This is the wall of a rope hoist's steel frame that faces the electrics, 150 a year. Measured from the drum's axis, forward and up, it joins a front plate at 98 and may reach back to -110, down to -145 and up to 208; drum and a 168 mm sleeve round it hang from the opposite wall and are put in through this one, and two rails end on it at (-26, 104) and (42, 104), held by M5 screws with some play for setting. Outside it carries a 60 mm fan at (-45, 150) with screws 50 mm apart and a 3 kg electronics chassis on M6 screws at (20, ±97), and inside it an earth screw at (-88, -55); leads pass in 28 mm grommets at (-52, -106) and (50, 150), and a thin rear guard is screwed to its back edge.

The drum hangs from the opposite wall, so this one carries only light units and closes the frame into a box. Even so it is 8 mm thick: the guard's M4 screws go into its rear edge, and the M6 screws need full threads.

A 172 mm opening round the drum's axis lets the 168 mm sleeve through with 2 mm all round. That leaves enough plate above and below for the other holes. The rails' holes are 6.6 mm for M5 screws, so the rails can be shifted until the rope guide sits right. The fan blows through a 56 mm hole. The rear corners are rounded by 25 mm, and the guard wraps round them.

It is laser-cut from S235, which gives the outline and all the openings in one go. Edges are broken before welding, and the threads are drilled and tapped in the welded frame, where their places count.

The part in CadQuery (millimetres):

```python
"""Control side."""

import cadquery as cq

PITCH = {3: 0.5, 4: 0.7, 5: 0.8, 6: 1, 8: 1.25, 10: 1.5, 12: 1.75, 16: 2, 20: 2.5}
HOIST_FRONT = 110
HOIST_REAR = -108.5
HOIST_TOP = 208
HOIST_BOTTOM = -145
HOIST_R = 25
FRONT_T = 12
SIDE_T = 8
FRONT_IN = HOIST_FRONT - FRONT_T
GUARD_SCREWS_Z = (-70, 130)
GUARD_THREAD = 11
RAILS = [(-26, 104), (42, 104)]
RAIL_HOLE = 6.6
SIDE_OPENING, LOWER_WAY, UPPER_WAY, WAY_D = 172, (-52, -106), (50, 150), 28
FAN, FAN_AT, FAN_PITCH, EARTH_STUD = (60, 25), (-45, 150), 50, (-88, -55)
CHASSIS_SCREW = (20, 97)


def tapped(body, plane, places, d, depth):
    """A blind thread, and its core hole beyond."""
    return (
        body.copyWorkplane(cq.Workplane(plane))
        .pushPoints(places)
        .hole(d, depth)
        .pushPoints(places)
        .hole(d - PITCH[d], depth + 4 * PITCH[d])
    )


FAN_HOLES = [(FAN_AT[0] + s * FAN_PITCH / 2, FAN_AT[1] + t * FAN_PITCH / 2) for s in (1, -1) for t in (1, -1)]
CHASSIS_HOLES = [(CHASSIS_SCREW[0], s * CHASSIS_SCREW[1]) for s in (1, -1)]
holes = [(SIDE_OPENING, [(0, 0)]), (WAY_D, [UPPER_WAY]), (FAN[0] - 4, [FAN_AT]), (4, FAN_HOLES), (6, CHASSIS_HOLES + [EARTH_STUD])]

p = (
    cq.Workplane("XY")
    .polyline([(FRONT_IN, HOIST_BOTTOM), (FRONT_IN, HOIST_TOP), (HOIST_REAR, HOIST_TOP), (HOIST_REAR, HOIST_BOTTOM)])
    .close()
    .extrude(SIDE_T)
    .edges("|Z and <X")
    .fillet(HOIST_R)
)

top = cq.Workplane("XY", origin=(0, 0, SIDE_T))
for d, places in ((RAIL_HOLE, RAILS), (WAY_D, [LOWER_WAY]), *holes):
    p = p.copyWorkplane(top).pushPoints(places).hole(d)

rear = cq.Plane(origin=(HOIST_REAR, 0, SIDE_T / 2), xDir=(0, 1, 0), normal=(-1, 0, 0))
p = tapped(p, rear, [(z, 0) for z in GUARD_SCREWS_Z], 4, GUARD_THREAD)

result = p
```
